Oil reaches each end of our steering cylinder through a fitting on top, which has to serve two lines: the hose on one side and a bleeder on the other. Two per cylinder makes 6,000 a year.

Below, it screws into an Rp 1/4 port in an aluminium cap. The port's face is 17.5 mm from the cylinder's axis. Under the port a 12 mm rod slides in a 16 mm gallery, which the fitting must not enter. It has to point across the cylinder when tight.

Both lines end in the same spigot. From the front face of its 10.5 mm flange, a 7.8 mm guide runs forward 5.7 mm, with a 6 × 1 O-ring between 3.5 and 5 mm. A 90 degree cone, from 6.5 down to 4.6 mm in diameter, ends 9.2 mm forward. An M12 × 1 nut pulls the flange in. The bleeder's spigot backs out 2 mm in use, and its O-ring must still seal.

Pressure is 50 bar, 75 bar at proof, in salty damp air.

A tee forged hot in brass CW617N needs little cutting, and 6,000 a year carries the dies. It parts on one plane through all three arms, with 5 degrees of draft on the spanner pads, 11.5 mm apart. Threads, seats and bores are then machined, and the piece is nickel plated.

The stem has an R 1/4 taper thread. A parallel thread against a shoulder would stop at one angle only; the taper wedges over its last turn, so the arms can be aimed. It goes 7.5 mm into the port and ends 10 mm from the cylinder's axis, 2 mm clear of the gallery. With the standard's gauge length of 6 mm it would be 1 mm clear, and only for threads of nominal size: the limits of ISO 7-1, 1.3 mm along the axis for the stem and 1.7 mm for the port, can let it in 3 mm deeper, as far as the rod. So the stem is 1 mm shorter at the tip, which costs no tightness, as the taper wedges at the port's mouth, and both threads need closer limits. The gauge length of the plated stem is 5 ± 0.6 mm. The cap's designer is asked to hold the port's pitch diameter, once anodised, to ± 0.044 mm, which is 0.7 mm along the taper. The stem then stops 3.7 to 6.3 mm into the port by hand; one to two turns with the wrench tighten and aim it, and leave it 5 to 9 mm in, at least 0.5 mm clear of the gallery. Until the cap has that limit, a port at the standard's own can let the stem 10 mm in, 0.5 mm into the gallery, though still 1.5 mm short of the rod.

Each arm is 22 mm long from the centre, with an M12 × 1 thread and an 8 mm mouth. At the bottom a 90 degree seat runs down to the 5 mm bore, where the spigot's cone closes metal to metal. The mouth is deep enough for the O-ring to stay in its straight part when the bleeder backs out 2 mm. A 4.5 mm bore joins the stem.

The model, in FreeCAD:

```python
"""Tee: the arms lie along y and the stem points down. The origin is where their axes meet, 28 mm above the cylinder's axis."""

import math

import FreeCAD as App
import Part
from FreeCAD import Vector

EDGE = 0.5
PORT_THREAD, PORT_PITCH = 13.16, 1.337  # Rp 1/4 to ISO 7-1
TEE_D, PAD_AF, PAD_L, PAD_H, PAD_Z, FORGE_DRAFT = 11, 11.5, 10, 8, -1.5, 5
PAD_R = 1.5
ARM_START, ARM_END = 12, 22
UNION_THREAD = 12
STEM_D, STEM_START, STEM_END, THREAD_TIP = 10.5, 9, 18, 0.8
STEM_TAPER, STEM_GAUGE = 16, 5  # R 1/4 to ISO 7-1, taper 1:16, but 1 mm shorter at the tip and held to 0.6 mm each way once plated, to stay out of the gallery: two turns past the gauge length wedge it tight
TEE_BORE, STEM_BORE, SEAT_D, SEAT_Y = 5, 4.5, 8, 14  # the 90 degree seat meets the bore at SEAT_Y
SEAT_END = SEAT_Y + (SEAT_D - TEE_BORE) / 2
STEM_TIP_D = PORT_THREAD - STEM_GAUGE / STEM_TAPER
STEM_TOP_D = STEM_TIP_D + (STEM_END - STEM_START) / STEM_TAPER
TEE_ARM = [(TEE_D, ARM_START - (UNION_THREAD - TEE_D) / 2), (UNION_THREAD, ARM_START), (UNION_THREAD, ARM_END - THREAD_TIP), (UNION_THREAD - 2 * THREAD_TIP, ARM_END)]
TEE_STEM = [(STEM_D, (STEM_TOP_D - STEM_D) / 2 - STEM_START), (STEM_TOP_D, -STEM_START), (STEM_TIP_D + PORT_PITCH / STEM_TAPER, PORT_PITCH - STEM_END), (STEM_TIP_D - 2 * PORT_PITCH, -STEM_END)]
TEE_SEAT = [(SEAT_D + EDGE, ARM_END), (SEAT_D, ARM_END - EDGE), (SEAT_D, SEAT_END), (TEE_BORE, SEAT_Y)]

Y_AXIS, Z_AXIS = Vector(0, 1, 0), Vector(0, 0, 1)


def solid_of(axis, outline):
    """A solid of revolution about the axis, from its (diameter, height) corners, closed to the axis at both ends."""
    corners = [(0, outline[0][1]), *outline, (0, outline[-1][1]), (0, outline[0][1])]
    profile = Part.makePolygon([Vector(d / 2, 0, 0) + axis * h for d, h in corners])
    return Part.Face(profile).revolve(Vector(0, 0, 0), axis, 360)


def pad_section(x, radius):
    """The pads' outline at x: a rectangle whose corners are rounded about fixed centres."""
    y, z = PAD_L / 2 - PAD_R, PAD_H / 2 - PAD_R
    corners = []
    for cy, cz, start in [(y, z, 0), (-y, z, 90), (-y, -z, 180), (y, -z, 270)]:
        angles = [math.radians(start + a) for a in (0, 45, 90)]
        corners.append([Vector(x, cy + radius * math.cos(a), PAD_Z + cz + radius * math.sin(a)) for a in angles])
    edges = []
    for corner, following in zip(corners, corners[1:] + corners[:1]):
        edges.append(Part.Arc(*corner).toShape())
        edges.append(Part.LineSegment(corner[2], following[0]).toShape())
    return Part.Wire(edges)


def spanner_pads():
    """The forged spanner pads, one on each side, widening towards the middle."""
    middle_r = PAD_R + PAD_AF / 2 * math.tan(math.radians(FORGE_DRAFT))
    sections = [
        pad_section(-PAD_AF / 2, PAD_R),
        pad_section(0, middle_r),
        pad_section(PAD_AF / 2, PAD_R),
    ]
    return Part.makeLoft(sections, True, True)  # solid, ruled


arms = solid_of(Y_AXIS, [*reversed(TEE_ARM), *((d, -y) for d, y in TEE_ARM)])
stem = solid_of(Z_AXIS, [(STEM_D, 0), *TEE_STEM])
bore = solid_of(Y_AXIS, [*TEE_SEAT, *((d, -y) for d, y in reversed(TEE_SEAT))])
stem_bore = Part.makeCylinder(STEM_BORE / 2, STEM_END, Vector(0, 0, 0), -Z_AXIS)

result = spanner_pads().fuse(arms).fuse(stem).cut(bore).cut(stem_bore).removeSplitter()
Part.show(result)
```
